This frame carries the electronics of a gas flow controller over its valves, and takes 100 N by hand, sideways, 100 mm up, or on a plug. Indoors, 15 to 50 °C; 4,000 a year. Millimetres from the deck's centre, y rearward, z up:
- Deck: M2.5 screws at y ±44.4, between 7 mm bolt heads at x/y ±10.9/±46. Valves fill y −37.1 to 37.5.
- Sheet cover, slid on from the front: inside 27 wide, front at y −40.9. M2 screws: front, z 88.2; both sides, y/z 34.5/94.6 and 38.8/38.5.
- Top, z 101, x/y: 3 mm dials with scales at −6.9/−6.8, −6.9/5.3, −6.9/17.4; 3 mm lamp at 3/−31.8; 11 x 15.9 jack at 6.2/−9.9; nine-pin D plug at 6/14.6; M2 board-post screw at −5.9/27.1.
- Rear: M10 x 0.75 plug, 6 mm of thread, z 88.2.
- Upright board: back at x −1.9, M2.5 screws at y/z −32.5/85.5 and 31.5/40.5.

Folded sheet has no metal for 6 mm of plug thread, and milling this arch from solid would turn about nine tenths of the block into chips. At 4,000 a year I die-cast it in A380, with 2.5° of draft on its inside walls. Slides form the top's outside face and its openings.

The outside end faces, the feet's ends and the walls of the top openings have 1° of draft, as straight ones would drag in the die. That takes at most 0.3 mm off the ends at their sides. It narrows the openings downward by 0.07 mm a side, which still leaves the jack 0.23 mm. The underside, the tops of the feet and the plug's seat are cast with added metal for their draft and milled flat, the last two from the ends. So the feet keep their 3 mm, and screw heads and plug sit square.

The web between the jack's opening and the D plug's is only 0.7 mm thick and almost 4 mm deep, and about 1 mm is the least to count on in A380. The jack's place is given, so the room for the D plug's front post is cast shut, which gives the die about 5 mm to fill, and is opened with a 6 mm cutter.

The sides are open, so the die pulls sideways and the board goes in from there. The die parts at the board's back, where the two board lugs have their faces.

End walls are 2.8 mm thick at the parting, which would give the plug under four turns. A pad makes the rear wall 6.2 mm there, for eight. Ribs carry the side screws. Lands 0.3 mm high meet the cover at those screws and leave its sides clear elsewhere.

The feet, 8.2 x 3 mm, fit between the bolt heads. Tipping about the frame's edge loads each screw with 100 x 100 / 13.2 / 2 = 380 N. At the front foot's root that gives 380 x 3.5 / 12.3 mm³ = 108 MPa, against a yield of about 160. Prying is still to be tested.

The model, in FreeCAD:

```python
"""Frame."""

import FreeCAD as App
import Part
from FreeCAD import Vector
from math import copysign, cos, radians, sin, tan

DOWN = Vector(0, 0, -1)
PITCH = {2: 0.4, 2.5: 0.45, 3: 0.5, 4: 0.25, 10: 0.75, 12: 1}  # fine from M4 up
CLEAR = {2: 2.2, 2.5: 2.7, 3: 3.4, 4: 4.5}
POINT = 140
RUN_OUT = 1.5
BASE_W = 28.6
PCB_T = 1.6
CASE_L = 83.4
CASE_H = 101
SHEET = 0.8
SEAM, FRAME_R = 0.3, 1.4
FRAME_W = BASE_W - 2 * (SHEET + SEAM)
REAR, FRONT = CASE_L / 2, SHEET - CASE_L / 2
WALL, PANEL_T, DRAFT, BOSS_W, LUG_W, LUG_T = 2.8, 4.2, 2.5, 5.4, 7, 4.5
OUTER_DRAFT = 1  # on the end faces, the feet's ends and the top's openings
PLUG_THREAD = 6  # eight turns, stronger than the plug's hollow shell
PLUG_SEAT_D = 13
END_PADS = [(FRONT, 2, BOSS_W, 4.4), (REAR, 10, 13, PLUG_THREAD + 0.2)]  # wall, thread, width, thickness
FOOT_W, FOOT_H, FOOT_END, FOOT_SCREW_Y = 8.2, 3, 46.9, 44.4
SINK_D, COVER_HOLE_D, COVER_THREAD = 4, 3, 5.5  # for ISO 7046 M2
END_Z = 88.2  # front screw and bus plug
UPPER_SCREW = (34.5, 94.6)
LOWER_SCREW = (38.8, 38.5)
DIAL_X, DIAL_Y, DIAL_PITCH, DIAL_HOLE_D = -6.9, 5.3, 12.1, 4.4
DIAL_STEP, TICK_FROM, TICK_TO, ARC_R, TICK_W = 36, 2.6, 3.6, 3.3, 0.3
DIAL_MARKS = [(range(7), (6.6, 9.4), [8]), (range(10), None, []), (range(3), (3, 9), [3, 9])]  # ticks, arc, pointers off the arc
DIALS = [(DIAL_X, DIAL_Y + k * DIAL_PITCH) for k in (-1, 0, 1)]
LAMP_AT, LAMP_HOLE_D = (3, -31.8), 4.6  # right half of the panel
JACK_AT, JACK_WINDOW = (6.2, -9.9), (11.6, 16.6)
DSUB_AT, DSUB_WINDOW, DSUB_EAR_D = (6, 14.6), (11.4, 20.6), 6
DSUB_POSTS = 25
DSUB_AXIS = 6.3
POST_W = 8
PCB_FACE = DSUB_AT[0] - DSUB_AXIS
PCB_BACK = PCB_FACE - PCB_T
LUGS = [(-32.5, 85.5), (31.5, 40.5)]
POST_AT = (PCB_BACK - POST_W / 2, DSUB_AT[1] + DSUB_POSTS / 2)
FEET = [(0, FOOT_SCREW_Y), (0, -FOOT_SCREW_Y)]
PARTING = App.Placement(Vector(PCB_BACK, 0, 0), App.Rotation(Vector(1, 1, 1), 120))  # x along y, y along z


def tapped_hole(d, depth):
    """A threaded hole and its drilled core with its point, downward from the origin."""
    core = d - PITCH[d]
    drilled = depth + RUN_OUT
    thread = Part.makeCylinder(d / 2, depth, Vector(), DOWN)
    drill = Part.makeCylinder(core / 2, drilled, Vector(), DOWN)
    tip = Part.makeCone(core / 2, 0, core / 2 / tan(radians(POINT / 2)), Vector(0, 0, -drilled), DOWN)
    return thread.multiFuse([drill, tip]).removeSplitter()


def countersink(d=SINK_D):
    return Part.makeCone(d / 2, 0, d / 2, Vector(), DOWN)


def placed(shape, place):
    return shape.transformed(place.toMatrix())


def facing(position, normal):
    """A place whose z axis is the given normal."""
    return App.Placement(position, App.Rotation(Vector(0, 0, 1), normal))


def rounded(points, r, grow=0):
    """The outline of a counterclockwise polygon with round corners, grown outward."""
    arcs = []
    for before, corner, after in zip(points[-1:] + points[:-1], points, points[1:] + points[:1]):
        a = (corner - before).normalize()
        b = (after - corner).normalize()
        turn = copysign(1, a.cross(b).z)
        a, b = Vector(a.y, -a.x, 0), Vector(b.y, -b.x, 0)  # outward normals
        centre = corner - (a + b) * (turn * r / (1 + a.dot(b)))
        middle = (a + b).normalize()
        arcs.append([centre + normal * (turn * r + grow) for normal in (a, middle, b)])
    edges = []
    for arc, following in zip(arcs, arcs[1:] + arcs[:1]):
        edges.append(Part.Arc(*arc).toShape())
        edges.append(Part.LineSegment(arc[2], following[0]).toShape())
    return Part.Wire(edges)


def rectangle(x, y, width, height):
    """The corners of a rectangle round its centre."""
    return [Vector(x + i * width / 2, y + j * height / 2, 0) for i, j in ((-1, -1), (1, -1), (1, 1), (-1, 1))]


def slot(start, end, width, square=False):
    """The outline of a slot between two centres; its start is round or square."""
    along = (end - start).normalize() * (width / 2)
    side = Vector(-along.y, along.x, 0)
    if square:
        cap = Part.LineSegment(start + side, start - side)
    else:
        cap = Part.Arc(start + side, start - along, start - side)
    return Part.Wire([
        cap.toShape(),
        Part.LineSegment(start - side, end - side).toShape(),
        Part.Arc(end - side, end + along, end + side).toShape(),
        Part.LineSegment(end + side, start + side).toShape(),
    ])


def d_shape(high, wide, r, grow=0):
    """The outline of a D-sub shell, its narrow side toward -x."""
    slant = high * tan(radians(10))
    x, y_wide, y_narrow = high / 2, (wide + slant) / 2, (wide - slant) / 2
    return rounded([Vector(x, -y_wide, 0), Vector(x, y_wide, 0), Vector(-x, y_narrow, 0), Vector(-x, -y_narrow, 0)], r, grow)


def dial_point(dial, step, r):
    """A point of a dial's scale: step 0 is toward the front, and steps run clockwise."""
    return Vector(dial[0] - r * sin(radians(step * DIAL_STEP)), dial[1] - r * cos(radians(step * DIAL_STEP)), 0)


def arc_stroke(dial, first, last):
    """The outline of an engraved arc with round ends."""
    half, quarter = TICK_W / 2, 90 / DIAL_STEP
    middle = (first + last) / 2
    outer = [dial_point(dial, step, ARC_R + half) for step in (first, middle, last)]
    inner = [dial_point(dial, step, ARC_R - half) for step in (last, middle, first)]
    first_tip = dial_point(dial_point(dial, first, ARC_R), first - quarter, half)
    last_tip = dial_point(dial_point(dial, last, ARC_R), last + quarter, half)
    return Part.Wire([
        Part.Arc(*outer).toShape(),
        Part.Arc(outer[2], last_tip, inner[0]).toShape(),
        Part.Arc(*inner).toShape(),
        Part.Arc(inner[2], first_tip, outer[0]).toShape(),
    ])


def dial_strokes():
    """The outlines of the engraved lines and arcs round the dials."""
    for dial, (ticks, arc, pointers) in zip(DIALS, DIAL_MARKS):
        for step in ticks:
            yield slot(dial_point(dial, step, TICK_FROM), dial_point(dial, step, TICK_TO), TICK_W)
        for step in pointers:  # square where they start inside the arc
            yield slot(dial_point(dial, step, ARC_R), dial_point(dial, step, ARC_R + 1), TICK_W, square=True)
        if arc:
            yield arc_stroke(dial, *arc)


def drafted(outline, height, taper, place=PARTING):
    """A drafted solid from the parting or another plane to a height over it; outline(grow) draws its section."""
    end = outline(-abs(height) * tan(radians(taper)))
    end.translate(Vector(0, 0, height))
    return placed(Part.makeLoft([outline(0), end], True, True), place)


def block(width, front, rear, height):
    """A block on the deck, its end faces drafted from the parting."""
    across = [(x, abs(x - PCB_BACK) * tan(radians(OUTER_DRAFT))) for x in (-width / 2, PCB_BACK, width / 2)]
    plan = [Vector(x, front + back, 0) for x, back in across]
    plan += [Vector(x, rear - back, 0) for x, back in reversed(across)]
    return Part.Face(Part.makePolygon(plan + plan[:1])).extrude(Vector(0, 0, height))


def lug_outline(y, z, grow):
    """A lug's section, round at its screw and rooted in the end wall."""
    way = copysign(1, y)
    root = (REAR - 1 if y > 0 else FRONT + 1) + way * grow
    r = LUG_W / 2 + grow
    low, high = Vector(y, z - r, 0), Vector(y, z + r, 0)
    root_low, root_high = Vector(root, z - r, 0), Vector(root, z + r, 0)
    return Part.Wire([
        Part.Arc(low, Vector(y - way * r, z, 0), high).toShape(),
        Part.LineSegment(high, root_high).toShape(),
        Part.LineSegment(root_high, root_low).toShape(),
        Part.LineSegment(root_low, low).toShape(),
    ])


def frame_arch():
    """The frame without windows or holes; its die parts at the back of the main board."""
    arch = block(FRAME_W, FRONT, REAR, CASE_H)
    corners = [e for e in arch.Edges
               if abs(e.CenterOfMass.z - CASE_H / 2) < 0.01 and e.CenterOfMass.y < 0
               and abs(e.CenterOfMass.x - PCB_BACK) > 1]  # not the ridge at the parting
    arch = arch.makeFillet(FRAME_R, corners)
    # both feet, milled above and below; the room parts them
    arch = arch.fuse(block(FOOT_W, -FOOT_END, FOOT_END, FOOT_H))

    front, rear, top = FRONT + WALL, REAR - WALL, CASE_H - PANEL_T
    (upper_y, upper_z), (lower_y, lower_z) = UPPER_SCREW, LOWER_SCREW
    half = BOSS_W / 2
    room = [Vector(y, z, 0) for y, z in (
        (front, -WALL - PANEL_T),
        (rear, -WALL - PANEL_T),
        # ribs for the cover's screws
        (rear, lower_z - half),
        (lower_y - half, lower_z - half),
        (lower_y - half, lower_z + half),
        (rear, lower_z + half),
        (rear, top),
        (upper_y + half, top),
        (upper_y + half, upper_z - half),
        (upper_y - half, upper_z - half),
        (upper_y - half, top),
        (front, top),
    )]
    for way in (1, -1):
        arch = arch.cut(drafted(lambda grow: rounded(room, 0.8, grow), way * FRAME_W / 2 - PCB_BACK, -DRAFT))

    added = []
    for end, _, width, thickness in END_PADS:
        pad = rectangle(end - copysign(thickness + 1, end) / 2, END_Z, thickness - 1, width)
        for way in (1, -1):
            added.append(drafted(lambda grow: rounded(pad, 0.9, grow), way * width / 2 - PCB_BACK, DRAFT))
    for place in cover_screws(SHEET)[1:]:  # lands on which the cover's sides are clamped
        added.append(placed(Part.makeCylinder(SINK_D / 2, SEAM, Vector(), DOWN), place))
    for y, z in LUGS:
        added.append(drafted(lambda grow: lug_outline(y, z, grow), -LUG_T, 2 * DRAFT))
    # the plug's seat, milled flat on the drafted wall
    added.append(Part.makeCylinder(PLUG_SEAT_D / 2, 0.5, Vector(0, REAR - 0.5, END_Z), Vector(0, 1, 0)))
    return arch.multiFuse(added).removeSplitter()


def panel_cut(outline, depth):
    """A core of the given outline, so deep into the top panel."""
    face = Part.Face(outline)
    face.translate(Vector(0, 0, CASE_H - depth))
    return face.extrude(Vector(0, 0, depth))


def panel_core(outline, x, y):
    """A slide's core through the top panel, narrower below; outline(grow) draws its section round x, y."""
    return drafted(outline, -PANEL_T, OUTER_DRAFT, App.Placement(Vector(x, y, CASE_H), App.Rotation()))


def panel_windows():
    """The cores of the top panel's openings."""
    narrowing = PANEL_T * tan(radians(OUTER_DRAFT))
    rounds = [(DIAL_HOLE_D / 2, dial) for dial in DIALS] + [(LAMP_HOLE_D / 2, LAMP_AT)]
    cores = [Part.makeCone(r, r - narrowing, PANEL_T, Vector(*place, CASE_H), DOWN) for r, place in rounds]
    cores.append(panel_core(lambda grow: rounded(rectangle(0, 0, *JACK_WINDOW), 0.4, grow), *JACK_AT))
    cores.append(panel_core(lambda grow: d_shape(*DSUB_WINDOW, 2.5, grow), *DSUB_AT))
    rear_post = Vector(0, DSUB_POSTS / 2, 0)  # the front post's room is milled
    cores.append(panel_core(lambda grow: slot(Vector(), rear_post, DSUB_EAR_D + 2 * grow), *DSUB_AT))
    return cores


def cover_screws(depth=0):
    """The places of the cover's screws, so deep under its outside: one in front, two on each side."""
    sides = [facing(Vector(side * (BASE_W / 2 - depth), y, z), Vector(side, 0, 0))
             for side in (1, -1) for y, z in (UPPER_SCREW, LOWER_SCREW)]
    return [facing(Vector(0, depth - REAR, END_Z), Vector(0, -1, 0)), *sides]


frame = frame_arch()
frame = frame.cut(panel_windows())
frame = frame.cut([panel_cut(stroke, TICK_W / 2) for stroke in dial_strokes()])

post = Vector(*POST_AT, CASE_H)
holes = [Part.makeCylinder(CLEAR[2] / 2, PANEL_T, post, DOWN)]
# room for the D plug's front post, milled because the web to the jack is too thin to cast
d_plug = Vector(*DSUB_AT, 0)
front_post = d_plug - Vector(0, DSUB_POSTS / 2, 0)
holes.append(panel_cut(slot(front_post, d_plug, DSUB_EAR_D), PANEL_T))
for x, y in FEET:
    holes.append(Part.makeCylinder(CLEAR[2.5] / 2, FOOT_H, Vector(x, y, 0)))
for place in cover_screws(SHEET)[1:]:
    holes.append(placed(tapped_hole(2, COVER_THREAD), place))
for y, z in LUGS:
    holes.append(Part.makeCylinder(2.5 / 2, LUG_T, Vector(PCB_BACK, y, z), Vector(-1, 0, 0)))
for end, size, _, thickness in END_PADS:
    place = facing(Vector(0, end, END_Z), Vector(0, copysign(1, end), 0))
    holes.append(placed(tapped_hole(size, thickness + RUN_OUT), place))
frame = frame.cut(holes)

sinks = [placed(countersink(), App.Placement(post, App.Rotation()))]
sinks += [placed(countersink(COVER_HOLE_D), place) for place in cover_screws(SHEET)]
frame = frame.cut(sinks)

result = frame.removeSplitter()
Part.show(result)
```
